- Job: turn air pressure, up to 8 bar on either side, into an 8 mm stroke along a gripper's main axis.
- Datum: the lower stop, a ring of 11 to 17 mm diameter. Heights count up from it.
- Cylinder: 44 mm bore, sealing only above 1.7, roof at 14. A 21 mm recess in the roof has the upper stop at 16. Air must reach the whole face at both stops.
- Stem: 11.93 mm, its end at 4 when down; it guides this part. An M5 × 10 cap screw holds it from below and must enter it by 7.5 mm. The joint must be airtight.
- Below the stop, a recess of 11 mm diameter and 4 mm depth is free for the screw head.
- Two magnetic switches in the cylinder wall, at radius 27.5, must sense the position however this part is turned.
- Filtered air, greased. 400 a year.

Everything but the switching is round, and a ring magnet makes that round too. I turn the piston from 7075 bar in two chuckings; the light alloy does not screen the magnet.

The rim is 43.6 mm across and 5.5 mm thick. It leaves 0.2 mm to the bore all round, so only a 40 × 2 O-ring touches. A 20 mm boss, 8 mm high, meets the upper stop and leaves 0.5 mm of air under the roof.

The stem sits in a 12 mm hole with its own O-ring groove. The screw head bears 1.5 mm up from the underside, which gives the 7.5 mm of thread.

The groove for a 38 × 30 × 3 magnet opens upward and leaves a floor of 2.3 mm. At 8 bar the ring outside it bends that floor with about 30 MPa. Between this groove and the seal's, 1.2 mm of wall remains.

The part in build123d (millimetres):

```python
"""Piston."""

from build123d import *

BORE_D = 44
STEM_BORE, LEAD = 12, 0.4
GROOVE_W = 2.65
STATIC_GROOVE_W = 2
PISTON_D = BORE_D - 0.4  # the stem guides the piston, and only its seal touches the bore
PISTON_T, PISTON_GROOVE_D = 5.5, 40.6
BOSS_D = 20
BOSS_H = 8
STEM_SEAT_Z, SEAT_GROOVE_D, SEAT_GROOVE_Z = 4, 14.3, 5  # the stem's seat and the groove of its O-ring
SCREW_HOLE_D = 5.5
SCREW_ROOM_D = 10.4
SCREW_ROOM_H = 1.5
MAGNET_D, MAGNET_BORE, MAGNET_H, GLUE_GAP = 38, 30, 3, 0.1  # a ring works the switches however the piston is turned
MAGNET_Z = PISTON_T - MAGNET_H - 2 * GLUE_GAP

r, seat, room = PISTON_D / 2, STEM_BORE / 2, SCREW_ROOM_D / 2
land = (PISTON_T - GROOVE_W) / 2
with BuildPart() as piston:
    with BuildSketch(Plane.XZ):
        Polygon((room + LEAD, 0), (r - LEAD, 0), (r, LEAD), (r, land), (PISTON_GROOVE_D / 2, land),
                (PISTON_GROOVE_D / 2, land + GROOVE_W), (r, land + GROOVE_W), (r, PISTON_T - LEAD), (r - LEAD, PISTON_T),
                (BOSS_D / 2, PISTON_T), (BOSS_D / 2, BOSS_H - LEAD), (BOSS_D / 2 - LEAD, BOSS_H),
                (seat + LEAD, BOSS_H), (seat, BOSS_H - LEAD), (seat, SEAT_GROOVE_Z + STATIC_GROOVE_W),
                (SEAT_GROOVE_D / 2, SEAT_GROOVE_Z + STATIC_GROOVE_W), (SEAT_GROOVE_D / 2, SEAT_GROOVE_Z), (seat, SEAT_GROOVE_Z),
                (seat, STEM_SEAT_Z), (SCREW_HOLE_D / 2, STEM_SEAT_Z),
                (SCREW_HOLE_D / 2, SCREW_ROOM_H), (room, SCREW_ROOM_H), (room, LEAD), align=None)
    revolve(axis=Axis.Z)
    # Groove for the ring magnet
    with BuildSketch(Plane.XY.offset(MAGNET_Z)):
        Circle(MAGNET_D / 2 + GLUE_GAP)
        Circle(MAGNET_BORE / 2 - GLUE_GAP, mode=Mode.SUBTRACT)
    extrude(amount=PISTON_T, mode=Mode.SUBTRACT)

result = piston.part
```
